The dark working surface of a robot table. It is glued to a flat, stiff deck, between a bright rim and an inlaid ring.

- Datum: the column's axis; x right, y to the rear.
- Deck: 1730 x 1160 mm, corner radius 300, centred at (0, -400). The rim covers its outer 35 mm.
- Inlay: 12 mm wide, mean radius 490 about (0, -360), open for 80° toward the rear.
- Rim and inlay are 3 mm thick; all three surfaces must be level.
- Cable openings: 120 mm at (0, 0); 14 mm at (208, 60).
- Eight M10 column bolts on a 264 mm circle, from 22.5°.
- M6 fixture screws at (-337, -457), (-91, -457), (8, -429), (226, -429), (294, -359), (516, -359).
- M4 screws of the emergency stop's box at (168, 88), (212, 32).
- All threads are below this part, which must not locate the screws.
- Tools and boards slide on it. 40 a year.

Level surfaces fix the thickness at 3 mm, so this is one laser-cut sheet of 5052 aluminium, powder coated dark against wear except under the column's foot. The deck beneath gives it its stiffness.

All edges keep 0.3 mm from the rim and the inlay. That takes up cutting errors and coating, and the joints still look closed. The outline is therefore 1659.4 x 1089.4 mm, and the inlay's slot 12.6 mm wide.

The slot is open toward the column, so the disc inside it stays joined to the rest. One sheet then sets the whole pattern, and nothing has to be centred by eye.

Holes for fixture and box screws are 8 mm, and those for the column bolts 12 mm. The screws find their place in the threads below and never bear on this sheet. The column's foot clamps it flat, so it sees only pressure and friction there. Coating in that joint would creep, and the bolts, which stretch by only about 0.1 mm, would slacken. Both faces therefore stay free of coating and glue within a 290 mm circle about the column's axis; the foot is 288 mm across. Round masks, centred on the 120 mm opening, keep the powder off, and the glue stops 10 mm short of the circle, so that none is squeezed in. Both faces of the deck, the foot's underside and the top of the threaded plate below the deck lie in the same joint; their designers are asked to keep them bare within this circle too, and the foot's top bare under the bolts' heads, where the pressure is highest.

The part in FreeCAD (millimetres):

```python
"""Table top."""

import math

import FreeCAD as App
import Part
from FreeCAD import Vector

FOOT_BOLT_R = 132
TABLE_W, TABLE_D, TABLE_R, TABLE_Y = 1730, 1160, 300, -400
TOP_T = 3
RIM_W = 35
INLAY_Y, INLAY_R, INLAY_W, INLAY_OPEN = -360, 490, 12, 40
CABLE_HOLE = 120
TRAY = (310, 210, 8)
TRAY_AT = (-214, -530)
COOLER_NEST = (282, 230, 19, 16)
COOLER_NEST_AT = (117, -512)
BOARD_NEST = (286, 286, 17, 17)
BOARD_NEST_AT = (405, -470)
FIXTURE_SCREW_IN = 32
STOP_AT = (190, 60)


def polar(r, angle, z=0.0):
    a = math.radians(angle)
    return Vector(r * math.cos(a), r * math.sin(a), z)


def circle_of(r, count, z=0.0, start=0.0):
    return [polar(r, start + 360 * k / count, z) for k in range(count)]


def drill(places, d, depth):
    """Holes that go down from each place."""
    return [Part.makeCylinder(d / 2, depth, at - Vector(0, 0, depth)) for at in places]


foot_bolts = lambda z: circle_of(FOOT_BOLT_R, 8, z, 22.5)


def table_sheet(inward):
    w, d = TABLE_W - 2 * inward, TABLE_D - 2 * inward
    sheet = Part.makeBox(w, d, TOP_T, Vector(-w / 2, TABLE_Y - d / 2, 0))
    corners = [e for e in sheet.Edges if e.BoundBox.ZLength > TOP_T / 2]
    return sheet.makeFillet(TABLE_R - inward, corners)


def inlay_outline(play):
    """An open ring: its ends lie to both sides of the column."""
    middle = Vector(0, INLAY_Y, 0)
    half = INLAY_W / 2 + play
    start, end = 90 + INLAY_OPEN, 450 - INLAY_OPEN
    outer, inner = INLAY_R + half, INLAY_R - half
    at = lambda r, angle: middle + polar(r, angle)
    start_tip = at(INLAY_R, start) + polar(half, start - 90)
    end_tip = at(INLAY_R, end) + polar(half, end + 90)
    arcs = [
        Part.Arc(at(outer, start), at(outer, 270), at(outer, end)),
        Part.Arc(at(outer, end), end_tip, at(inner, end)),
        Part.Arc(at(inner, end), at(inner, 270), at(inner, start)),
        Part.Arc(at(inner, start), start_tip, at(outer, start)),
    ]
    return Part.Face(Part.Wire([arc.toShape() for arc in arcs]))


def fixture_screws(size, at, z):
    return [Vector(at[0] + s * (size[0] / 2 - FIXTURE_SCREW_IN), at[1] + size[1] / 2 - FIXTURE_SCREW_IN, z) for s in (-1, 1)]


stop_screws = lambda z: [Vector(STOP_AT[0] + s * 22, STOP_AT[1] - s * 28, z) for s in (-1, 1)]
table_screws = lambda z: [at for size, place in ((TRAY, TRAY_AT), (COOLER_NEST, COOLER_NEST_AT), (BOARD_NEST, BOARD_NEST_AT)) for at in fixture_screws(size, place, z)]
STOP_PORT_X, STOP_HOLE = 18, 14  # the small cable opening: how far it lies to the right of the emergency stop box's middle, and its diameter
STOP_PORT = Vector(STOP_AT[0] + STOP_PORT_X, STOP_AT[1], 0)

# Both faces stay free of coating and glue within a circle of 290 mm diameter about the column's axis, where its foot clamps the sheet.
top = table_sheet(RIM_W + 0.3)
top = top.cut(inlay_outline(0.3).extrude(Vector(0, 0, TOP_T)))
holes = drill([Vector(0, 0, TOP_T)], CABLE_HOLE, TOP_T)
holes += drill([STOP_PORT + Vector(0, 0, TOP_T)], STOP_HOLE, TOP_T)
holes += drill(foot_bolts(TOP_T), 12, TOP_T)
holes += drill(table_screws(TOP_T) + stop_screws(TOP_T), 8, TOP_T)
top = top.cut(holes)

result = top
Part.show(result)
```
